This part carries the robot's runner arm, 17 kg, along two horizontal rails. The datum is the arm's centre line, x along the rails, and z 0 midway between them.

Behind it are four guide blocks, 77.5 by 44 mm, centred at x -26 and 69.5, z ±47. Each has M5 threads, 6 mm deep, on 36 by 32 mm. In front stands an upright bracket at x 69.5, with M8 threads at z -95, 0 and 80 and 6 mm dowels at z ±47.

Also to be held:

- a lug behind, two M5 at x 100.5, z -14 and 0
- a pin lock, M16 × 1.5, at (94, -100)
- a switch, M8 × 1, at (22, -90)
- a sheet deck on top at z 110, M5 at x -52, -10 and 32
- a damper with an M6 stud, facing -x at z 84

Stripping a sprue pulls 154 N along x, 1,356 mm below the datum. 300 a year.

The sprue's pull makes 154 N × 1.356 m = 209 Nm in the plate's own plane. The two pairs of guide blocks, 95.5 mm apart, answer with 2.2 kN a pair. Between plate and bracket the two dowels take it, 94 mm apart: 2.2 kN on a 6 mm pin is 79 MPa.

A flat plate is stiff in just that direction. I mill it from 6061-T6 on a vacuum plate and anodise it. The threads in its edges follow in a jig.

It is 15 mm thick because screws come from both sides. From the front, M5 heads sink 8 mm and leave 7 mm over the blocks, so M5 × 12 reach 5 mm into their threads. From the back, M8 heads sink 9 mm and leave 6 mm under them.

Along x it runs from -65 to 108, the length of the guide blocks. Upward it ends at z 110 under the deck, and downward at z -116, just past lock and switch.

The model, in CadQuery:

```python
"""Runner slide. y 0 is the face that the rails lie on, 30 mm behind the plate's back; the front is toward -y."""

import cadquery as cq

PITCH = {3: 0.5, 4: 0.7, 5: 0.8, 6: 1, 8: 1.25, 10: 1.5, 12: 1.75}
CLEARANCE = {3: 3.4, 4: 4.5, 5: 5.5, 6: 6.6, 8: 9, 10: 11, 12: 13.5, 16: 17.5}
COUNTERBORE = {4: 8, 5: 10, 6: 11, 8: 15, 12: 20}
LEAD_IN = 0.5
PRESS = 0.02  # off the holes of pins; the pins are m6


def grid(us, vs):
    """Every point with these coordinates."""
    return [(u, v) for u in us for v in vs]


def both(half, *middles):
    """Two places, one on each side of every middle."""
    return tuple(m + side * half for m in middles or [0] for side in (-1, 1))


GUIDE_20_TOP = 30
GUIDE_20_HOLES = (36, 32)  # of the block: along, across
GUIDE_15_TOP = 28
CROSS_RAIL_Z = both(47)
SLIDE_BACK = -GUIDE_20_TOP
SLIDE_FRONT = SLIDE_BACK - 15
SLIDE_MID = (SLIDE_BACK + SLIDE_FRONT) / 2
SLIDE_X, SLIDE_TOP, SLIDE_BOTTOM = (-65, 108), 110, -116
COLUMN_HALF = 34
CHEEK_X = (COLUMN_HALF + GUIDE_15_TOP, COLUMN_HALF + GUIDE_15_TOP + 15)
CHEEK_MID = sum(CHEEK_X) / 2
SLIDE_BLOCK_X = (-26, CHEEK_MID)
SLIDE_SCREWS = grid(both(GUIDE_20_HOLES[0] / 2, *SLIDE_BLOCK_X), both(GUIDE_20_HOLES[1] / 2, *CROSS_RAIL_Z))  # M5, x and z
CHEEK_SCREWS = grid((-95, 0, 80), [CHEEK_MID])  # M8, z and x
CHEEK_DOWELS = grid([CHEEK_MID], CROSS_RAIL_Z)
LOCK_X = 94
LOCK_Z = -100
UP_SWITCH_X = 22
UP_SWITCH_Z = -90
DECK_T = 3.04
DECK_SCREWS = [(-52, 0), (-10, 0), (32, 0)]  # M5x12, from the deck's top
DECK_THREAD = 12 + 2 * PITCH[5] - DECK_T
ROD_LUG_X = (SLIDE_X[1] - 15, SLIDE_X[1])
ROD_LUG_SCREWS = grid([sum(ROD_LUG_X) / 2], (-14, 0))  # M5, x and z
SLIDE_BUFFER = (SLIDE_X[0], SLIDE_MID, 84)  # the mouth of the damper's thread

front = cq.Workplane("XZ", origin=(0, SLIDE_FRONT, 0))
back = cq.Workplane("ZX", origin=(0, SLIDE_BACK, 0))
top = cq.Workplane("XY", origin=(0, SLIDE_MID, SLIDE_TOP))
side = cq.Workplane("ZY", origin=SLIDE_BUFFER)

# The plate, with its holes for guide blocks, bracket, lock, switch and deck
plate = (
    cq.Workplane("XY")
    .box(SLIDE_X[1] - SLIDE_X[0], SLIDE_BACK - SLIDE_FRONT, SLIDE_TOP - SLIDE_BOTTOM, centered=False)
    .translate((SLIDE_X[0], SLIDE_FRONT, SLIDE_BOTTOM))
    .edges("|Y")
    .fillet(3)
)
plate = (
    plate.copyWorkplane(front)
    .pushPoints(SLIDE_SCREWS)
    .cboreHole(CLEARANCE[5], COUNTERBORE[5], 8)
    .copyWorkplane(back)
    .pushPoints(CHEEK_SCREWS)
    .cboreHole(CLEARANCE[8], COUNTERBORE[8], 9)
    .copyWorkplane(front)
    .pushPoints(CHEEK_DOWELS)
    .cskHole(6 - PRESS, 6 - PRESS + 2 * LEAD_IN, 90)
    .copyWorkplane(front)
    .pushPoints([(LOCK_X, LOCK_Z)])
    .hole(16)
    .copyWorkplane(front)
    .pushPoints([(UP_SWITCH_X, UP_SWITCH_Z)])
    .hole(8)
)

# Blind threads; the tap drill runs on past them
plate = (
    plate.copyWorkplane(top)
    .pushPoints(DECK_SCREWS)
    .cboreHole(5 - PITCH[5], 5, DECK_THREAD, DECK_THREAD + 2 * PITCH[5])
)

result = (
    plate.copyWorkplane(front)
    .pushPoints(ROD_LUG_SCREWS)
    .cboreHole(CLEARANCE[5], COUNTERBORE[5], 6)
    .copyWorkplane(side)
    .pushPoints([(0, 0)])
    .cboreHole(6 - PITCH[6], 6, 12, 12 + 2 * PITCH[6])
)
```
